Three vibrating screw feeders stand on a shelf behind a moving beam. Steel hangers, 6 mm thick, reach down from the beam and help to carry the shelf. The part wanted joins a hanger's lower edge to the feeders' base plates.

- Datum: the hanger's mid-plane and the top of the base plates.
- Two plates meet below the hanger with a gap of 10 mm, centred on it.
- One M8 screw holds each plate to the shelf, at 45 mm on one side and 35 mm on the other. The same screws should hold this part.
- Round feeder bases begin at 75 mm and 65 mm on those sides.
- Load: 490 N upward pull from the hanger, with constant vibration.
- Left and right hangers are mirrored; one part should serve both.
- Quantity: 80 a year.

The hanger comes down over a gap, so its foot has to bridge two plates and use the screws that are already there.

A flat S235 strip of 30 x 110 x 10 mm does this. It is laser-cut and welded across the hanger's edge. The two 9 mm holes are 80 mm apart and are drilled after welding, so that distortion doesn't pull them off the screws.

The strip acts as a short beam between its screws. The bending moment is 490 x 45 x 35 / 80 = 9.6 N m, and the full section gives 30 x 10² / 6 = 500 mm³, so the stress is 19 MPa. That is low enough for a welded joint that shakes all day.

The strip is symmetrical about its own middle, which lies 5 mm from the hanger. Turned round, it fits the mirrored side. At 110 mm long it stays 15 mm clear of both feeder bases.

CAD program (CadQuery, mm):

```python
"""Hanger foot. It lies across two feeder plates, under their screws.

y counts from the foot's own middle, which lies 5 from the hanger's mid-plane, toward the screw at 45; z counts from the top of the plates.
"""

import cadquery as cq

BOTH = (-1, 1)
CLEARANCE = {3: 3.4, 4: 4.5, 5: 5.5, 6: 6.6, 8: 9, 10: 11}
FEEDERS_Y = (-440, 0, 440)
FEEDER_BOLT_Y = 180
HANGER_FOOT = (30, 110, 10)


w, length, t = HANGER_FOOT
foot = (
    cq.Workplane("XY")
    .box(w, length, t, centered=(True, True, False))
    .edges("|Z")
    .fillet(3)
    .faces(">Z")
    .workplane(origin=(0, 0, t))
    .pushPoints([(0, s * (FEEDERS_Y[2] / 2 - FEEDER_BOLT_Y)) for s in BOTH])
    .hole(CLEARANCE[8])
)

result = foot
```
